Two folding propeller blades swing on upright pins of a rotor hub, 21 mm either side of the rotor's axis. Each pin is 8 mm across, stands 5.6 mm high and has an M4 thread down its middle. Round it lie a slippery shim, the 4.5 mm blade root and a spring washer 16 mm outside, which should be pressed to 0.6 mm. What is wanted is the piece on top that keeps blades and washers in place and steadies the pins' free ends. At 3,500 rpm each blade pulls outward with 1.2 kN; count on half of that reaching this piece. It runs in rain, and every gram spins. Annual quantity: 1,600.

The piece is a tie bar as well as a lid. Without it, each pin would stand as a free cantilever under its blade's pull. Joined at the top, the two equal pulls cancel.

I mill it from 7075, 3 mm thick, and have it anodised black against the rain. Each end is an 18 mm round eye, so it covers the 16 mm washer completely. Between the eyes the bar narrows to 12 mm to save weight. The stress there is 600 N / (12 × 3) = 17 MPa, so strength is ample; covering the washers and staying flat settle the thickness.

It is screwed down hard on the pin tops. The pins' height then sets the washer's squeeze, and the blades' friction does not depend on how tightly someone turns a screw. The two screw holes are 4.5 mm. The bar runs plain, 12 mm wide, from one end eye to the other. The hub has no thread at its centre, so a third eye and hole there would be dead weight: the eye would add 57 mm² to the outline and the hole take back 16 mm², which at 3 mm thick leaves 0.35 g too much. The inside corners have 4 mm radii, and the top edge is chamfered by 0.8 mm.

The model, in CadQuery:

```python
"""Hub clamp."""

import math
import cadquery as cq

CLEAR = {3: 3.4, 4: 4.5}
HUB_PINS = 21
CLAMP_T, CLAMP_EYE, CLAMP_WAIST = 3, 18, 12
BLEND = 4

BLADE_PINS = [(HUB_PINS, 0), (-HUB_PINS, 0)]


def clamp_outline():
    """Two eyes joined by a waist, with the corners rounded where they meet."""
    eye, waist = CLAMP_EYE / 2, CLAMP_WAIST / 2
    tip = HUB_PINS + eye

    # Centre of a blend, seen from its eye
    dy = waist + BLEND
    dx = math.sqrt((eye + BLEND) ** 2 - dy**2)

    # Where the blend meets the waist and the eye
    waist_x = HUB_PINS - dx
    share = eye / (eye + BLEND)
    eye_x, eye_y = HUB_PINS - share * dx, share * dy

    return (
        cq.Workplane("XY")
        .moveTo(-waist_x, waist)
        .lineTo(waist_x, waist)
        .tangentArcPoint((eye_x, eye_y), relative=False)
        .threePointArc((tip, 0), (eye_x, -eye_y))
        .tangentArcPoint((waist_x, -waist), relative=False)
        .lineTo(-waist_x, -waist)
        .tangentArcPoint((-eye_x, -eye_y), relative=False)
        .threePointArc((-tip, 0), (-eye_x, eye_y))
        .tangentArcPoint((-waist_x, waist), relative=False)
        .close()
    )


def make_hub_clamp():
    return (
        clamp_outline()
        .extrude(CLAMP_T)
        .faces(">Z")
        .edges()
        .chamfer(0.8)
        .faces(">Z")
        .workplane(origin=(0, 0, CLAMP_T))
        .pushPoints(BLADE_PINS)
        .hole(CLEAR[4])
    )


result = make_hub_clamp()
```
